A servo motor's shaft carries 23.3 N m at peak and turns at up to 3,000 rpm, with 686 N across it at +38 mm and 343 N along it either way; distances run from the mounting face, forward positive. The customer's end is 22 h6 from +18 to +58 with a 6 mm keyway and an M5 thread, a seal's lip runs on 28 mm at +4, and the bearings are a 30 mm bore from -4 to -20, which takes the thrust with a circlip and 0.3 mm shim in front, and a 20 mm bore from -128 to -142. Between them two keyed cores (bore 36, key 10 x 8 x 80) fill -31.5 to -115.5 with a 5 mm ring at each end, bores 36.98 in front and 31.98 behind, all pressed on from the rear; an encoder hub's 12 mm bore reaches from -148 to its floor at -157, which an M4 screw draws onto a 0.5 mm shim on the shaft's end, and 20,000 shafts are needed a year.

Every diameter steps down from one 40 mm collar between the front bearing and the rotor. The bearing seats against its front, and the front ring and cores stack up against its back. The stepped rotor seats let the front ring pass the cores' seat freely, and the cores pass the rear ring's. The first 10 mm of the core seat is 0.02 mm under size, so a core finds its key before it is gripped.

The worst section is the relief at the 22 mm shoulder: 686 N at 20 mm on 21.4 mm gives 14 MPa in bending, and the peak torque adds 12 MPa in shear. Plain C45 has ample strength, and it can be induction hardened under the seal, where a soft track would wear.

It is turned from bar, the keyways are milled, and all seats are ground between centres so that they run true to each other. Reliefs 0.3 mm deep let the wheel run out at each shoulder. Both end threads have centre cones.

The part in FreeCAD (millimetres):

```python
"""Shaft."""

import math
import FreeCAD as App
import Part
from FreeCAD import Vector

PITCH = {3: 0.5, 4: 0.7, 5: 0.8, 6: 1}
DRILL_POINT = 140
LEAD = 0.5  # lead-in chamfer of bores and spigots
PRESS = 0.04  # the rotor's seats over their nominal sizes: it grips the cores by 0.04, and the rings, bored 0.02 under, by 0.06
FRONT_BORE = 30
FRONT_WIDE = 16
REAR_BORE = 20
REAR_WIDE = 14
FRONT_AT, REAR_AT = -4, -128  # stations of their front faces
FRONT_BACK = FRONT_AT - FRONT_WIDE
CLIP, CLIP_GROOVE_D, CLIP_GROOVE = 1.5, 28.6, 1.6  # DIN 471, 30 x 1.5
CLIP_SHIM = 0.3
CLIP_AT = FRONT_AT + CLIP_SHIM
GROOVE_AT = CLIP_AT + CLIP - CLIP_GROOVE
SHEET, SHEETS, STACK_AT = 0.5, 164, -32.5
STACK = SHEET * SHEETS
TIP, END_D, END_LONG, END_TAP = 58, 21.99, 40, 12
SEAL_D, END_CHAMFER, KEYWAY, KEYWAY_DEEP, KEYWAY_LONG = 28, 1, 6, 3.5, 28
JOURNAL_FIT = 0.007  # the middle of k5 under both bearings; of their C3 clearance, 0.011 is left cold and 0.006 warm
COLLAR_D, ROTOR_BORE, STEP_D, STUB_D, STUB_END, STUB_TAP = 40, 36, 26, 12, -156.5, 11
JOURNAL_AT = GROOVE_AT + CLIP_GROOVE + 2.1  # a land of DIN 471 stands before the groove
RELIEF, RING_RELIEF, RELIEF_DEEP = 2, 1, 0.3  # grinding reliefs
CORE_LONG = 42
ROTOR_MIDDLE = STACK_AT - STACK / 2
BALANCE = 5
FRONT_RING_D, REAR_RING_D = 37, 32  # stepped seats, so that no piece is pressed over another's
ROTOR_FRONT, ROTOR_BACK = ROTOR_MIDDLE + CORE_LONG + BALANCE, ROTOR_MIDDLE - CORE_LONG - BALANCE
CORE_SEAT_AT, CORE_SLIP, CORE_SLIP_LONG = ROTOR_MIDDLE - CORE_LONG + LEAD, 0.02, 10  # a core slides 4 onto the key's flanks before it is gripped
KEY_WIDE = 10
KEY_HIGH = 8
KEY_LONG = 80
KEY_SEAT = 5


def slope(angle):
    return math.tan(math.radians(angle))


def cone(radius, z0, z1, draft):
    """A boss or core pin of that radius at z0, which narrows toward z1."""
    high = abs(z1 - z0)
    return Part.makeCone(radius, radius - high * slope(draft), high, Vector(0, 0, z0), Vector(0, 0, z1 - z0))


def drilled(size, tap):
    """Depth of the tap drill's full diameter under a thread of that depth."""
    return tap + 2 * PITCH[size]


def tapped(size, tap):
    """A blind tapped hole, from z = 0 down."""
    core, deep = (size - PITCH[size]) / 2, drilled(size, tap)
    down = Vector(0, 0, -1)
    thread = Part.makeCylinder(size / 2, tap, Vector(0, 0, 0), down)
    drill = Part.makeCylinder(core, deep - tap, Vector(0, 0, -tap), down)
    point = Part.makeCone(core, 0, core / slope(DRILL_POINT / 2), Vector(0, 0, -deep), down)
    return thread.multiFuse([drill, point]).removeSplitter()


def slot(x, z, length, width, high):
    """A round-ended slot along z, centred at that z, from x outward."""
    r = width / 2
    low, top = z - length / 2 + r, z + length / 2 - r
    a, b, c, d = Vector(x, -r, low), Vector(x, -r, top), Vector(x, r, top), Vector(x, r, low)
    edges = [
        Part.LineSegment(a, b).toShape(),
        Part.Arc(b, Vector(x, 0, top + r), c).toShape(),
        Part.LineSegment(c, d).toShape(),
        Part.Arc(d, Vector(x, 0, low - r), a).toShape(),
    ]
    return Part.Face(Part.Wire(edges)).extrude(Vector(high, 0, 0))


def shaft_seats():
    """Ground diameters: (diameter, free end, shoulder, chamfer, relief), from the tip to the collar and from the stub to the collar."""
    journal, ring = REAR_AT - REAR_WIDE - 1, ROTOR_FRONT - BALANCE
    front = [(END_D, TIP, TIP - END_LONG, END_CHAMFER, RELIEF), (SEAL_D, TIP - END_LONG, JOURNAL_AT, END_CHAMFER, RELIEF), (FRONT_BORE + JOURNAL_FIT, JOURNAL_AT, FRONT_BACK, LEAD, RELIEF)]
    rear = [(STUB_D - 0.02, STUB_END, journal, LEAD, RELIEF), (REAR_BORE + JOURNAL_FIT, journal, REAR_AT, LEAD, RELIEF), (REAR_RING_D + PRESS, ROTOR_BACK - LEAD, CORE_SEAT_AT, LEAD, RING_RELIEF),
            (ROTOR_BORE + PRESS, CORE_SEAT_AT, ring, LEAD, RING_RELIEF), (FRONT_RING_D + PRESS, ring, ROTOR_FRONT, LEAD, RING_RELIEF)]
    return front, rear


def make_shaft():
    front, rear = shaft_seats()
    pieces = []
    for d, free, shoulder, edge, wide in front + rear:
        way = math.copysign(1, shoulder - free)
        relief = shoulder - way * wide
        along = Vector(0, 0, way)
        pieces.append(Part.makeCone(d / 2 - edge, d / 2, edge, Vector(0, 0, free), along))
        pieces.append(Part.makeCylinder(d / 2, abs(relief - free) - edge, Vector(0, 0, free + way * edge), along))
        pieces.append(Part.makeCylinder(d / 2 - RELIEF_DEEP, wide, Vector(0, 0, relief), along))
    pieces.append(Part.makeCylinder(STEP_D / 2, ROTOR_BACK - LEAD - REAR_AT, Vector(0, 0, REAR_AT)))
    collar = Part.makeCylinder(COLLAR_D / 2, FRONT_BACK - ROTOR_FRONT, Vector(0, 0, ROTOR_FRONT))
    shaft = collar.multiFuse(pieces).removeSplitter()

    # the cores' sliding lead
    shaft = shaft.cut(washer(COLLAR_D, ROTOR_BORE - CORE_SLIP, CORE_SLIP_LONG, CORE_SEAT_AT))
    shaft = shaft.cut(washer(COLLAR_D, CLIP_GROOVE_D, CLIP_GROOVE, GROOVE_AT))

    # the keyway runs out at the tip; its key goes with the coupling
    shaft = shaft.cut(slot(END_D / 2 - KEYWAY_DEEP, TIP, 2 * KEYWAY_LONG, KEYWAY, KEYWAY_DEEP + 1))
    shaft = shaft.cut(slot(ROTOR_BORE / 2 - KEY_SEAT, ROTOR_MIDDLE, KEY_LONG, KEY_WIDE, KEY_HIGH))

    tip = App.Placement(Vector(0, 0, TIP), App.Rotation())
    stub = App.Placement(Vector(0, 0, STUB_END), App.Rotation(Vector(0, 1, 0), 180))
    for end, size, tap in ((tip, 5, END_TAP), (stub, 4, STUB_TAP)):  # tapped centre holes
        shaft = shaft.cut(tapped(size, tap).transformed(end.toMatrix()))
        shaft = shaft.cut(cone(size / 2 + LEAD, 0, -2, 30).transformed(end.toMatrix()))
    return shaft


def washer(outer, inner, thick, z):
    base = Vector(0, 0, z)
    return Part.makeCylinder(outer / 2, thick, base).cut(Part.makeCylinder(inner / 2, thick, base))


result = make_shaft()
Part.show(result)
```
